Gives a dancing tabletop robot its grip. One sits on each of the two driven wheels.

- Wheel: rim 30 mm across and 8 mm wide. In the middle of the rim runs a bead, 0.6 mm high, 2 mm wide at its foot and 1 mm on top.
- The axle lies 17.5 mm above the table.
- The wheel reaches the table through a slot in the foot, 11 mm wide and 28 mm long, between 3 and 5 mm above the table.
- Load when standing: 3.7 N. Pull at the tread: up to 3.8 N from the motor, and about 10 N when a child forces the wheel.
- Must stay on without cement, and be fitted by hand.
- Must not mark furniture. Turns on the spot often.
- Indoors, 5 to 35 °C.
- A yearly need of 100,000.

Grip and a fit without cement both come from an elastic ring. TPE is injection moulded in a short cycle and needs no curing, which suits 100,000 a year better than vulcanised rubber.

The bore is 29.55 mm, so the tyre is stretched by 1.5% on the 30 mm rim and clamps itself. A groove 0.6 mm deep takes the wheel's bead and stops the tyre from walking off sideways when the robot turns. The groove's sloped flanks let the soft ring be stripped off the mould's core in one piece, and later slip over the bead.

Outside it is 35 mm as moulded, to suit the axle's height; the stretch adds about 0.2 mm to the radius. The tread is crowned by 0.5 mm, so it turns on its middle and not on an edge. At 8 mm it covers the rim and leaves 1.5 mm to each side of the slot.

The part in FreeCAD (millimetres):

```python
"""Tyre."""

import FreeCAD as App
import Part
from FreeCAD import Vector

TYRE_D = 35
TYRE_STRETCH = 0.015
WHEEL_D = 30
WHEEL_W = 8


def make_tyre():
    # Drawn as moulded: stretched on the wheel, its tread stands 0.2 further out
    r, mid = WHEEL_D / 2 * (1 - TYRE_STRETCH), WHEEL_W / 2
    bottom = Vector(TYRE_D / 2 - 0.5, 0, 0)
    top = Vector(TYRE_D / 2 - 0.5, 0, WHEEL_W)
    tread = Part.Arc(bottom, Vector(TYRE_D / 2, 0, mid), top).toShape()
    inside = Part.makePolygon([
        top,
        Vector(r, 0, WHEEL_W),
        Vector(r, 0, mid + 1.1),
        Vector(r + 0.6, 0, mid + 0.6),
        Vector(r + 0.6, 0, mid - 0.6),
        Vector(r, 0, mid - 1.1),
        Vector(r, 0, 0),
        bottom,
    ])
    profile = Part.Face(Part.Wire([tread] + inside.Edges))
    return profile.revolve(Vector(0, 0, 0), Vector(0, 0, 1), 360)


result = make_tyre()
Part.show(result)
```
